- Leads heat from the underside of a motor drive board to an aluminium plate below it. Two studs share 5 W.
- Datum: the plate's upper face. The plate is 3 mm thick, with a 5 mm hole for each stud.
- The board's underside is 10 mm above the datum.
- An insulating, self-adhesive pad lies between stud and board: 15 mm in diameter, 5 W/mK, to be squeezed from 1.3 to 1 mm.
- Nothing may stand out below the plate.
- Permanent, and must not work loose when the joint is shaken or stopped hard.
- 30,000 a year are needed.

Each stud carries 2.5 W over a short distance, so good conduction and a firm seat matter more than strength. Aluminium 6061-T6 conducts well and turns cleanly from bar.

The body is 15 mm in diameter, to back the whole pad, and 9 mm high, which leaves exactly 1 mm for the squeezed pad. The drop along the body is 2.5 × 0.009 / (167 × 0.000177) = 0.8 K. The pad loses about 2.8 K, so a better metal would gain almost nothing.

A 5.03 mm spigot presses into the 5 mm hole. The press fit holds the stud without a screw, and the stud is pressed home until its broad shoulder sits on the plate, where most of the heat crosses. The spigot is 2.8 mm long, 0.2 mm short of the plate's far side, so nothing sticks out. Chamfers of 0.3 mm start the spigot in its hole and take the sharp edge off the face under the pad.

The model, in FreeCAD:

```python
"""Heat stud."""

import FreeCAD as App
import Part
from FreeCAD import Vector

PRESS = 0.03
PLATE_THICK = 3
SPACER = 10
HEAT_D = 15
HEAT_SPIGOT = 5
HEAT_GAP = 1


def make_heat_stud():
    spigot, end, top = (HEAT_SPIGOT + PRESS) / 2, 0.2 - PLATE_THICK, SPACER - HEAT_GAP

    body = Part.makeCylinder(HEAT_D / 2, top)
    rims = [e for e in body.Edges if isinstance(e.Curve, Part.Circle)]
    body = body.makeChamfer(0.3, rims)

    pin = Part.makeCylinder(spigot, -end, Vector(0, 0, end))
    tip = [e for e in pin.Edges
           if isinstance(e.Curve, Part.Circle) and abs(e.CenterOfMass.z - end) < 1e-4]
    pin = pin.makeChamfer(0.3, tip)

    return body.fuse(pin).removeSplitter()


result = make_heat_stud()
Part.show(result)
```
